- Leads a moving flat cable out of a hollow mast and holds its end on the lift carriage.
- Datum: mast axis; x negative toward the carriage's arm side; z 0 at arm height.
- The mast's wall, x -18 to -15.5, has an upright slot from y -6.5 to -0.5. Behind it the cable's channel runs to x -1.3.
- Cable: 13 mm wide, 0.6 thick. It rises in the channel, is folded once to leave level, and then lies on edge with its middle at y -3.5, z 48. It must be laid in and changed without taking off its end.
- Mounting face on the carriage: x -42.5, a plastic wall 2.5 thick with clearance holes at y ±12.5, z 46.5. The M3 threads lie behind it, in aluminium from x -40, 6.5 deep. The way in from there is 14 mm wide and at least 17.5 high, from z 37.7.
- Motion: 685 mm at 150 mm/s. Cable forces are a few newtons.
- Yearly need: 50.

A blade has to pass the mast's 6 mm slot without rubbing, so it is 5 mm wide, 0.5 mm clear on each side. It ends at x -2, 0.7 mm short of the channel's far wall, with its end edges chamfered.

The folded cable is 1.2 mm thick. A 1.4 mm slit takes it and leaves two tines of 1.8 mm. The slit is open at the top, so the cable is laid in from above and taped. Inside the channel the slit also runs out at the bottom, where the cable comes up.

From the mast to the mounting face the blade is backed by a body 13.6 mm wide, which fits the carriage's opening. A flange 2.5 mm thick takes the two screws.

Loads are small and the slit is narrow and deep, which suits PA12 printed in powder.

CAD program (FreeCAD, mm):

```python
"""Cable guide. Its blade runs in the mast's slot. The lift cable, folded once, is laid into its slit from above and taped there"""

import FreeCAD as App
import Part
from FreeCAD import Vector

SIDES = (1, -1)
CLEAR = {2.5: 2.9, 3: 3.4, 4: 4.5, 5: 5.5, 6: 6.6}  # ISO 273 clearance holes


def both(*points):
    """The points and their mirror images in the first coordinate."""
    return [(s * u, v) for s in SIDES for u, v in points]


def about(size, middle=0):
    return (middle - size / 2, middle + size / 2)


MAST = 36
MAST_WALL, CABLE_CHANNEL, FLAT_W, FLAT_T = 2.5, (14.2, 16), 13, 0.6
CHANNEL_X = (MAST_WALL - MAST / 2, MAST_WALL - MAST / 2 + CABLE_CHANNEL[0])
CABLE_SLOT_Y = (-6.5, -0.5)
SHIM = (4, 8, 0.5)  # the carriage's shim washers: bore, outside, thickness
BODY_X = (-40, 19 - SHIM[2])
MAST_ROOM = 19
CABLE_WAY, FLAT_AT = 14, (sum(CABLE_SLOT_Y) / 2, 48)  # where the lift cable leaves the mast
GUIDE_Z, GUIDE_FLANGE, GUIDE_SCREWS = (FLAT_AT[1] - 10, FLAT_AT[1] + 7), (34, 2.5), both((12.5, 46.5))
CARTRIDGE_WALL = 2.5


def block(x, y, z, r=0):
    """A block between three ranges; its edges along X have the radius r."""
    box = Part.makeBox(x[1] - x[0], y[1] - y[0], z[1] - z[0], Vector(x[0], y[0], z[0]))
    if r:
        box = box.makeFillet(r, [e for e in box.Edges if e.BoundBox.XLength > 1])
    return box


face = BODY_X[0] - CARTRIDGE_WALL
flange, floor = (face - GUIDE_FLANGE[1], face), FLAT_AT[1] - FLAT_W / 2 - 0.2

blade = block((face, CHANNEL_X[1] - 0.7), (CABLE_SLOT_Y[0] + 0.5, CABLE_SLOT_Y[1] - 0.5), GUIDE_Z)
tip = [e for e in blade.Edges if e.BoundBox.ZLength > 1 and e.CenterOfMass.x > face + 1]
blade = blade.makeChamfer(0.6, tip)

guide = block(flange, about(GUIDE_FLANGE[0]), GUIDE_Z, 3)
guide = guide.fuse(block((face, -MAST_ROOM - 0.5), about(CABLE_WAY - 0.4), GUIDE_Z, 1))
guide = guide.fuse(blade).removeSplitter()

slit_y = about(2 * FLAT_T + 0.2, FLAT_AT[0])
slit = block((flange[0], 0), slit_y, (floor, GUIDE_Z[1]))
slit = slit.fuse(block((CHANNEL_X[0], 0), slit_y, GUIDE_Z)).removeSplitter()
guide = guide.cut(slit)

for y, z in GUIDE_SCREWS:
    guide = guide.cut(Part.makeCylinder(CLEAR[3] / 2, GUIDE_FLANGE[1], Vector(flange[0], y, z), Vector(1, 0, 0)))

result = guide.removeSplitter()
Part.show(result)
```
